An oil-lubricated vacuum pump has no separate oil pump, so we need a piece that spins with its hollow shaft at 13,500 rpm, lifts oil from the sump and clamps the lower bearing's inner ring. Taking that ring's underside as zero, the ring is 20 mm inside and 28.6 mm outside; the shaft ends 0.5 mm up in an M12 x 1 thread reaching 14 mm, with an 8 mm bore above it and outlet jets at 161 mm. Below zero, the bearing's housing ends at 50 mm, and a fixed well has an 18 mm bore from 47 to 84 mm, then a 6.2 mm throat that receives still oil between 86 and 91 mm; all of this is in fore-vacuum, and we build 200 pumps a year.

The spin itself has to lift the oil 247 mm, from the throat to the jets. Oil enters a 3 mm mouth and then climbs an 8 mm bore. At 1,414 rad/s their walls move at 2.12 and 5.65 m/s, so (5.65² − 2.12²)/(2 × 9.81) gives 1.4 m of head.

The tip is only 4.6 mm across. It ends 86 mm down, 2 mm inside the throat with 0.8 mm of clearance all round, so it draws from the still oil. The tube above it is 14 mm across and clears the well by 2 mm.

A 26 mm collar clamps the bearing ring and stays within its 28.6 mm land, clear of the balls. A relief behind the thread lets the collar seat fully. Two flats, 12 mm apart, lie 53 to 63 mm down, where a spanner reaches them below the housing.

The nozzle is turned from 304, which needs no coating in oil or vacuum, and the flats are milled.

The model, in CadQuery:

```python
"""Oil nozzle. Its slim tip dips through the well's floor into still oil, and its mouth meters about 1.3 mL/s when warm. Behind it
the bore widens, which gives 1.4 m of head for a lift of 0.25. Its collar clamps the inner ring."""

import cadquery as cq

OIL_BORE = 8
NOZZLE_M = 12
NOZZLE_THREAD = 12
NOZZLE_L = 82
NOZZLE_RELIEF = (10.4, 0, 2.5)
NOZZLE_D, NOZZLE_T, NOZZLE_TUBE_D, MOUTH_D, MOUTH_L = 26, 8, 14, 3, 2.5
PICKUP_D, PICKUP_END = 4.6, -NOZZLE_L - 4
FLATS_AF, FLATS_W, FLATS_Z = 12, 10, -58  # below the bearing's housing, where a spanner reaches them


def turned(*corners):
    """Revolves a half section; a corner is (diameter, z)."""
    return (
        cq.Workplane("XZ")
        .polyline([(d / 2, z) for d, z in corners])
        .close()
        .revolve(360, (0, 0, 0), (0, 1, 0))
    )


relief_d, relief_low, relief_high = NOZZLE_RELIEF
nozzle = turned(
    (0, PICKUP_END), (PICKUP_D, PICKUP_END), (PICKUP_D, -NOZZLE_L),
    (NOZZLE_TUBE_D - 2 * 0.5, -NOZZLE_L), (NOZZLE_TUBE_D, -NOZZLE_L + 0.5), (NOZZLE_TUBE_D, -NOZZLE_T),
    (NOZZLE_D - 2 * 0.5, -NOZZLE_T), (NOZZLE_D, -NOZZLE_T + 0.5), (NOZZLE_D, relief_low),
    (relief_d, relief_low), (relief_d, relief_high), (NOZZLE_M, relief_high),
    (NOZZLE_M, NOZZLE_THREAD - 0.7), (NOZZLE_M - 2 * 0.7, NOZZLE_THREAD), (0, NOZZLE_THREAD),
)

# the bore ends in the drill's point, and the mouth runs on through the tip
bore_end = -NOZZLE_L + MOUTH_L
bore = turned(
    (0, bore_end - 0.3 * OIL_BORE), (OIL_BORE, bore_end), (OIL_BORE, NOZZLE_THREAD), (0, NOZZLE_THREAD),
)
mouth = cq.Workplane("XY", origin=(0, 0, PICKUP_END)).circle(MOUTH_D / 2).extrude(bore_end - PICKUP_END)
nozzle = nozzle.cut(bore).cut(mouth)

flats = (
    cq.Workplane("XY", origin=(0, 0, FLATS_Z))
    .rarray(FLATS_AF + NOZZLE_D, 1, 2, 1)
    .box(NOZZLE_D, NOZZLE_D, FLATS_W)
)

result = nozzle.cut(flats)
```
